Can you do the tongue of the lock on the robot's service door? A bought quarter-turn lock turns it by 90°: seen from outside, it points up when open and turns clockwise to point right when shut. Shut, it reaches behind a fixed metal strip and holds the door against a foam seal; open, it must be clear of the strip.

From the lock's axis: the strip begins 43.5 mm to the right and is 18 mm wide. The lock's spindle ends in an 8 mm square, with an M4 screw and a 12 mm washer to hold your part. In its final position the part's front face lies on the back of the strip. The foam has to be squeezed by 1.5 mm to get there, and I want the turning itself to do that, with no pushing on the door. The foam pushes back with some 20 N.

It is damp behind the door. We need 50 a year.

Turning must pull the door in by 1.5 mm, so the leading edge needs a ramp. I grind one at 12° along the long edge that is the lower one when shut: it thins the 3 mm plate to 0.8 at the edge, over about 10 mm. That would give 2.2 mm of draw, but the rounded corner meets the strip first, some 2 mm in from the edge, where the plate is already 1.25 mm thick. So the part as drawn draws 1.75 mm, only 0.25 more than the foam asks for, and folded sheet metal can be out by that much. Before it is cut, the corner at the ramp's tip must go from 8 to 2 mm radius: it then meets the strip where the plate is 0.9 mm thick, which gives 2.1 mm of draw.

The tongue reaches 58 mm from the axis and so laps 14.5 mm behind the strip. It is 20 mm wide, so with the lock open it stands only 10 mm to the side of the axis, far from the strip at 43.5. The square hole is 8.2 mm, a slip fit on the spindle.

The outline is laser-cut from 3 mm stainless 304, which needs no coating that the ramp would scrape off. The corners are drawn with 8 mm radii. The foam bends it with only about 1 N m.

CAD program (build123d, mm):

```python
"""Latch cam."""

import math
from build123d import *

UP = (0, 0, 1)
RIGHT = (1, 0, 0)
FORE = (0, 1, 0)
CUT = Mode.SUBTRACT


def outline(*corners):
    """A face through corners (u, v) or (u, v, radius)."""
    edges, runs = [], []
    for before, corner, after in zip(corners[-1:] + corners[:-1], corners, corners[1:] + corners[:1]):
        p, r = Vector(*corner[:2]), sum(corner[2:])
        back, on = (Vector(*before[:2]) - p).normalized(), (Vector(*after[:2]) - p).normalized()
        half = math.radians(back.get_angle(on)) / 2
        runs.append((p + back * r / math.tan(half), p + on * r / math.tan(half)))
        if r:
            edges.append(Edge.make_three_point_arc(runs[-1][0], p + (back + on).normalized() * (r / math.sin(half) - r), runs[-1][1]))
    edges += [Edge.make_line(a[1], b[0]) for a, b in zip(runs, runs[1:] + runs[:1]) if (a[1] - b[0]).length > 1e-6]
    return Face(Wire.combine(edges)[0])


def oblong(u, v, r=0):
    return outline((u[0], v[0], r), (u[1], v[0], r), (u[1], v[1], r), (u[0], v[1], r))


def slab(axis, face, start, end, mode=Mode.ADD):
    """Extrudes a face along an axis; its (u, v) are (y, z), (x, z) or (x, y)."""
    plane, way = {"x": (Plane.YZ.offset(start), RIGHT), "y": (Plane.XZ.offset(-start), FORE), "z": (Plane.XY.offset(start), UP)}[axis]
    extrude(plane * face, end - start, dir=way, mode=mode)


def block(x, y, z, r=0, mode=Mode.ADD):
    slab("z", oblong(x, y, r), *z, mode)


def span(size, middle=0):
    return middle - size / 2, middle + size / 2


CAM_W = 20
CAM_EDGE = 0.8
CAM_RAMP = 12

with BuildPart() as cam:
    block((-10, 58), span(CAM_W), (0, 3), 8)
    block(span(8.2), span(8.2), (0, 3), mode=CUT)
    slab("x", outline((-CAM_W / 2, CAM_EDGE), (-CAM_W / 2, 3), ((3 - CAM_EDGE) / math.tan(math.radians(CAM_RAMP)) - CAM_W / 2, 3)), -10, 58, CUT)  # draws the door in

result = cam.part
```
